Pupils will grab a 1 kg robot car by the cover over its circuit boards, so it has to carry 10 N as well as keep fingers off the electronics while letting air through. It rests on four M4 posts at x ±33, y 17 and 77, whose tops are z 0 (x from the centre line, y rearward from the car's middle). A slide switch has to be worked by a fingertip from above: its knob slides along y about x 23.4, y 27, 15 below the post tops, with push keys on the same board; the rear wheels' inner faces are at x ±50.5 and their tops at z -34.5, and 4,000 covers are needed each year.

I fold the cover from 1.5 mm 5052 sheet: a flat roof with two skirts that lean out by 12 degrees. The car's weight acts near its middle, ahead of all four posts. Taken at y 0 and with the car lifted level, it pulls on the front pair with 10 × 77 / 60 = 12.8 N, 6.4 N on each post, while the rear posts push up with 1.4 N each. Even on a strip of roof only 10 wide and 20 long, 6.4 N gives 34 MPa, about a fifth of the 160 MPa at which 5052-H32 yields.

The skirts end 32 below the post tops and about 3.6 inside the wheels, so they shield the expansion board's sides, though not the computer's below it, and stay clear of the tyres. Triangular windows let air through them.

A 15 x 48 window opens over the switch and the keys. Its outer edge stops 2 from the front post's hole. A 14 mm fingertip passes, a large adult one does not.

The front pair of 4.3 mm post holes lies near the bends, and folding may pull them out of round; that is to be tested. Behind the skirts the roof is 72.6 wide, which leaves 1.15 of sheet beside the rear holes; that is the cover's weakest spot. The roof also has spare 3.4 mm holes and slots, and a notch at the rear.

The part in FreeCAD (millimetres):

```python
"""Rear cover. Roof over the boards with two leaning skirts. The roof's underside is z = 0."""

import math
import FreeCAD as App
import Part
from FreeCAD import Vector

T = 1.5
BEND_R = 1.5  # the least that 5052 bears
BEND_OUT = BEND_R + T
GRID = 8  # building-brick grid; the accessory holes keep to it across the car, not along it
CLEAR = {1.6: 1.8, 2: 2.2, 2.5: 2.7, 3: 3.4, 4: 4.3}  # clearance holes by thread
APRON_HOLE_D = 3.4
POST_X = 33
POST_YS = (17, 77)
COVER_W, SKIRT_LEAN, ROOF_W = 79.6, 12, 72.6
COVER_FRONT, COVER_REAR, COVER_NOTCH = -3.5, 86, 11.5
SKIRT = [(3, 0), (74, 0), (74.5, 18), (63, 34), (1, 34), (-1.7, 14), (3, 8)]  # along the car, down the slope
SKIRT_PITCH = 21
SKIRT_WINDOW_DOWN = [(11, 13.5), (26.3, 13.5), (12.8, 28.7)]
SKIRT_WINDOW_UP = [(29.9, 12.3), (17.3, 27.5), (31.7, 27.5)]
ROOF_ROW_Y, ROOF_ROW_PITCH = 7, 20
ROOF_WINDOW_AT, ROOF_WINDOW, NOTCH_MOUTH, NOTCH_FLOOR = (21.3, 37.5), (15, 48), 44, 35
SIDES = (1, -1)
UP = Vector(0, 0, T)


def both_sides(half):
    """A symmetric outline from its +x half."""
    return half + [(-x, *rest) for x, *rest in reversed(half)]


def outline(points, radius=0):
    """A polygon; a third number on a point is that corner's own radius."""
    tips = [Vector(p[0], p[1], 0) for p in points]
    corners = []
    for p, before, tip, after in zip(points, tips[-1:] + tips[:-1], tips, tips[1:] + tips[:1]):
        r = p[2] if len(p) > 2 else radius
        if r:
            back = (before - tip).normalize()
            ahead = (after - tip).normalize()
            angle = back.getAngle(ahead) / 2
            reach = r / math.tan(angle)
            middle = tip + (back + ahead).normalize() * (r / math.sin(angle) - r)
            corners.append([tip + back * reach, middle, tip + ahead * reach])
        else:
            corners.append([tip])
    edges = []
    for corner, following in zip(corners, corners[1:] + corners[:1]):
        if len(corner) == 3:
            edges.append(Part.Arc(*corner).toShape())
        edges.append(Part.LineSegment(corner[-1], following[0]).toShape())
    return Part.Face(Part.Wire(edges))


def fold(*points):
    """The section of a folded sheet. The points run clockwise along its outside."""
    skin = [Vector(x, y, 0) for x, y in points]
    inward = [(b - a).normalize().cross(Vector(0, 0, 1)) for a, b in zip(skin, skin[1:])]
    inside = [p + (m + n) * (T / (1 + m.dot(n))) for p, m, n in zip(skin, inward[:1] + inward, inward + inward[-1:])]
    bends = [0] + [1] * (len(skin) - 2) + [0]
    return outline([(p.x, p.y, radius * bend) for side, radius in ((skin, BEND_OUT), (inside[::-1], BEND_R)) for p, bend in zip(side, bends)])


def slot(x, y, length, width):
    """A slot along x about (x, y); the length is from centre to centre."""
    a, r = length / 2, width / 2
    return Part.Face(Part.Wire([
        Part.LineSegment(Vector(x - a, y - r, 0), Vector(x + a, y - r, 0)).toShape(),
        Part.Arc(Vector(x + a, y - r, 0), Vector(x + a + r, y, 0), Vector(x + a, y + r, 0)).toShape(),
        Part.LineSegment(Vector(x + a, y + r, 0), Vector(x - a, y + r, 0)).toShape(),
        Part.Arc(Vector(x - a, y + r, 0), Vector(x - a - r, y, 0), Vector(x - a, y - r, 0)).toShape(),
    ]))


half, ears = COVER_W / 2, ROOF_W / 2
lean = Vector(math.sin(math.radians(SKIRT_LEAN)), 0, -math.cos(math.radians(SKIRT_LEAN)))
slope = App.Placement(Vector(half, 0, T), App.Rotation(Vector(0, 1, 0), lean, Vector(0, 1, 0).cross(lean)))
front, rear, root = SKIRT[0][0], SKIRT[1][0], 4
rows = [ROOF_ROW_Y + ROOF_ROW_PITCH * k for k in range(4)]

upright = App.Placement(Vector(0, front, 0), App.Rotation(Vector(1, 0, 0), 90))
section = fold((ears, T), (half, T), (half + root * lean.x, T + root * lean.z))
bend = section.transformed(upright.toMatrix()).extrude(Vector(0, rear - front, 0))

skirt = outline([(front, root), (rear, root), *[(*p, 3) for p in SKIRT[2:]]]).extrude(UP)
windows = []
for corners, count in ((SKIRT_WINDOW_DOWN, 3), (SKIRT_WINDOW_UP, 2)):
    for k in range(count):
        windows.append(outline([(x + k * SKIRT_PITCH, y) for x, y in corners], 0.6).extrude(UP))
skirt = skirt.cut(windows).transformed(slope.toMatrix())
side = bend.fuse(skirt).removeSplitter()

roof = outline(both_sides([
    (ears - 4, COVER_FRONT, 3),
    (ears, front - 1, 1),
    (ears, COVER_REAR, 1),
    (NOTCH_MOUTH / 2, COVER_REAR, 2),
    (NOTCH_FLOOR / 2, COVER_REAR - COVER_NOTCH, 2),
])).extrude(UP)
holes = [Part.makeCylinder(CLEAR[4] / 2, T, Vector(s * POST_X, y, 0)) for s in SIDES for y in POST_YS]
for x, y in [(k * GRID, y) for k in (-3, -1, 1) for y in rows] + [(3 * GRID, rows[0]), (3 * GRID, rows[-1])]:
    holes.append(Part.makeCylinder(APRON_HOLE_D / 2, T, Vector(x, y, 0)))
for y in rows[:-1]:
    holes.append(slot(-2 * GRID, y + ROOF_ROW_PITCH / 2, 2 * GRID, APRON_HOLE_D).extrude(UP))
(x, y), (w, h) = ROOF_WINDOW_AT, ROOF_WINDOW
holes.append(outline([
    (x - w / 2, y - h / 2),
    (x + w / 2, y - h / 2),
    (x + w / 2, y + h / 2),
    (x - w / 2, y + h / 2),
], 3).extrude(UP))  # over the power switch and the keys
roof = roof.cut(holes)

result = roof.multiFuse([side, side.mirror(Vector(0, 0, 0), Vector(1, 0, 0))]).removeSplitter()
Part.show(result)
```
